This is the band that closes the gap under a robot's rounded nose. Take the robot's centre on the floor as datum, with the front at -y.

The nose is an ABS shell that ends at z = 105. Its inner face is an arc of 267.5 radius about (0, -54.5), which runs into arcs of 127 radius about (±80, -170) at 34.7° either side of straight ahead. Below it lies a rubber bumper with its top at z = 72. Four posts of 20 diameter stand inside, at (±25, -298) and (±178, -212). At each end the band disappears behind a side skirt whose inner face is at x = ±210. The skirt's front edge leans back, from y = -196 at z = 73 to y = -187.4 at z = 105. A trim strip 3 thick will be fixed on the band's face just ahead of each skirt, and must not stand out beyond the nose, which is 3 thick.

It carries no load beyond the odd kick. Ten a year.

A band of constant height that curves one way only can be a flat strip, so I laser-cut 3 mm ABS and bend it hot over a form. It matches the nose's material and can be cemented to it.

It runs from z = 73 to 120: 1 mm above the bumper, and 15 mm up inside the nose. The middle is bent to the nose's own inner radius of 267.5 mm, which gives about 305 mm of bond length.

The ends turn more tightly, at 118 mm outside, after a 4 mm flat. They draw in behind the nose, nearly 3 mm where the trim strip goes, so the strip stays within the nose's outline. They still pass the outer posts by 5 mm. Each end reaches y = -183.5, 12.5 mm behind the foot of the skirt's edge. It needs that much because the edge leans back: a band 9 mm shorter at each end would still cover the foot, but above z = 87 it would stop short of the edge, and just under the nose a gap 5 mm wide would show from the side. At this length the band ends nearly 4 mm behind the skirt's edge even at z = 105.

The model, in FreeCAD:

```python
"""Plinth. The dark band under the nose: three bends, with a short flat between them."""

import math
import FreeCAD as App
import Part
from FreeCAD import Vector

HALF_W = 210
WALL = 3
SEAM_Y = -170
NOSE_Y = -325
NOSE_END_R = 130
PLINTH_Z, PLINTH_H, PLINTH_END_R, PLINTH_FLAT = 73, 47, 118, 4


def oval(half_w, front_y, end_r):
    """Three arcs from seam to seam: the middle one's radius and centre, and the angle at which it meets the others."""
    end_x, length = half_w - end_r, SEAM_Y - front_y
    r = (end_x**2 + length**2 - end_r**2) / (2 * (length - end_r))
    return r, front_y + r, math.degrees(math.atan2(end_x, front_y + r - SEAM_Y))


NOSE_R, NOSE_CENTRE_Y, NOSE_ANGLE = oval(HALF_W, NOSE_Y, NOSE_END_R)
PLINTH_TURN = NOSE_ANGLE - 2
END_TURN = PLINTH_TURN + 89.4 - NOSE_ANGLE  # ends behind the skirt's leaning edge, right up to the nose


def polar(centre, r, turn):
    """The point of an arc at which it has turned this far from the middle of the front."""
    a = math.radians(turn)
    return centre + Vector(r * math.sin(a), -r * math.cos(a), 0)


def mirrored(p):
    return Vector(-p.x, p.y, p.z)


def side(inset):
    """One side of the band, from its left end to its right end."""
    front_r, end_r = NOSE_R - WALL - inset, PLINTH_END_R - inset
    turn = math.radians(PLINTH_TURN)
    front_centre = Vector(0, NOSE_CENTRE_Y, PLINTH_Z)
    flat = Vector(math.cos(turn), math.sin(turn), 0) * PLINTH_FLAT
    end_centre = polar(front_centre, front_r - end_r, PLINTH_TURN) + flat

    middle = polar(front_centre, front_r, 0)
    a = polar(front_centre, front_r, PLINTH_TURN)
    b = a + flat
    c = polar(end_centre, end_r, (PLINTH_TURN + END_TURN) / 2)
    d = polar(end_centre, end_r, END_TURN)
    edges = [
        Part.Arc(mirrored(d), mirrored(c), mirrored(b)).toShape(),
        Part.LineSegment(mirrored(b), mirrored(a)).toShape(),
        Part.Arc(mirrored(a), middle, a).toShape(),
        Part.LineSegment(a, b).toShape(),
        Part.Arc(b, c, d).toShape(),
    ]
    return edges, d


outer, outer_end = side(0)
inner, inner_end = side(WALL)
right_end = Part.LineSegment(outer_end, inner_end).toShape()
left_end = Part.LineSegment(mirrored(inner_end), mirrored(outer_end)).toShape()
profile = Part.Wire(outer + [right_end] + inner[::-1] + [left_end])
plinth = Part.Face(profile).extrude(Vector(0, 0, PLINTH_H))

result = plinth
Part.show(result)
```
